Behind the suction slot of a robot vacuum we want something that keeps crumbs from passing under the machine before the air takes them. Take the inside face of the chassis floor as datum: the room's floor is 8.8 mm below it and the chassis's underside 1.8 mm below. A slot of 80.6 x 1.9 mm runs across the chassis for this part. It is fitted from inside. A bar, 80 mm long and 1.4 mm wide, then comes down over the slot and stops 1.25 mm above the datum; nothing else may be needed to hold the part. Inside, the floor is free for 3.6 mm ahead of the slot's middle, 5 mm behind it and 43 mm to either side. The robot runs forward at 0.24 m/s on hard floors and must cross joints 2 mm high without catching. Its drive has no force to spare for rubbing. Make 200,000 a year.

A rigid strip would have to hang above 2 mm joints and let crumbs through, so this is a soft blade, moulded in TPE. It is drawn to end 0.6 mm above the floor, and the bar may press it down to 0.35 mm: still no drag on flat ground, and a 2 mm joint only bends it.

The blade is 80 mm long and 1.6 mm thick at the slot, with 0.15 mm free on each side. It tapers by 2.5 degrees a face to about 0.9 mm at the tip, so it bends more easily than an even blade, most of all some 5 mm above the tip, and also leaves the mould easily.

A flange, 5.2 mm wide and 1.5 mm thick, stops it from falling through and reaches 1.5 mm past the blade at both ends. The bar leaves 1.25 mm for it. As the bar is narrower and shorter than the slot, it doesn't pinch the flange against the chassis but presses its middle down by up to 0.25 mm, and so the flange onto the slot's edges. That holds it without glue or screws and closes the slot, and lowers the tip by 0.25 mm at most.

CAD program (CadQuery, mm):

```python
"""Scraper lip, as it stands in the robot: z = 0 is the room's floor, and the brief's datum lies at z = PAN = 8.8."""

import cadquery as cq

WALL = 1.8
FINE_DRAFT = 0.6
SOLE = 7
PAN = SOLE + WALL  # inside of the chassis
LIP_W = 80
LIP_T = 1.6
LIP_FLANGE = 1.5

flange = (
    cq.Workplane("XY", origin=(0, 0, PAN))
    .rect(LIP_W + 2 * 1.5, 2 * 2.6)
    .extrude(LIP_FLANGE, taper=FINE_DRAFT)
)
blade = (
    cq.Workplane("XY", origin=(0, 0, PAN))
    .rect(LIP_W, LIP_T)
    .extrude(0.6 - PAN, taper=2.5)
)
lip = flange.union(blade)

result = lip
```
